Under each shelf of a dry cabinet, two cross ribs keep the 1 mm sheet from sagging. Measured from the middle of the 550 × 570 mm shelf, they run across its width at 138 mm to the front and rear, between rows of 20 mm holes at 69 and 207 mm that must stay open; they go in between side lips 530 mm apart and have 19 mm of depth inside the shelf's edges. With 50 kg spread on the shelf, each rib takes about 182 N, and one more rib crosses the middle of the cabinet's roof, where two adhesive cable clips of 28 × 20 mm need a flat seat, which makes eleven in a cabinet and 5,500 a year.

The strip of shelf that each rib supports is 212 mm wide, and as flat 1 mm sheet it has a second moment of only 18 mm⁴. A hat section in the same 1 mm DC01 has about 3,500 mm⁴. It is laser cut, folded four times, and powder coated after welding.

At 182 N the moment is 12,000 N·mm (182 × 528 / 8), which makes about 30 MPa in the rib alone.

The hat is 15 mm high and so stays 4 mm inside the shelf's lower edge. Two 12 mm flanges give room for spot welds. Over them the rib is 64 mm wide, which leaves 27 mm to the nearest holes. The crown is 40 mm wide, enough for the cable clips under the roof.

A length of 528 mm lets the rib pass the shelf's lips with 1 mm at each end.

CAD program (CadQuery, mm):

```python
"""Stiffener, drawn upside down: its flanges lie on z = 0 against the shelf or roof, and the crown, which hangs down in the cabinet, points up."""

import cadquery as cq

THIN = 1
SHELF_W = 550
SHELF_LIP = 10
RIB_H = 14

length = SHELF_W - 2 * SHELF_LIP - 2

section = [
    (-32, 0), (-19, 0), (-19, RIB_H), (19, RIB_H), (19, 0), (32, 0),
    (32, THIN), (19 + THIN, THIN), (19 + THIN, RIB_H + THIN),
    (-19 - THIN, RIB_H + THIN), (-19 - THIN, THIN), (-32, THIN),
]

# Bend edges, without the free edges of the flanges
inside = cq.selectors.BoxSelector((-1, -25, THIN / 2), (1, 25, RIB_H + THIN / 2))
bends = cq.selectors.BoxSelector((-1, -25, -THIN), (1, 25, RIB_H + 2 * THIN))

result = (
    cq.Workplane("YZ")
    .polyline(section)
    .close()
    .extrude(length / 2, both=True)
    .edges("|X")
    .edges(inside)
    .fillet(THIN)
    .edges("|X and (<Z or >Z)")
    .edges(bends)
    .fillet(2 * THIN)
)
```
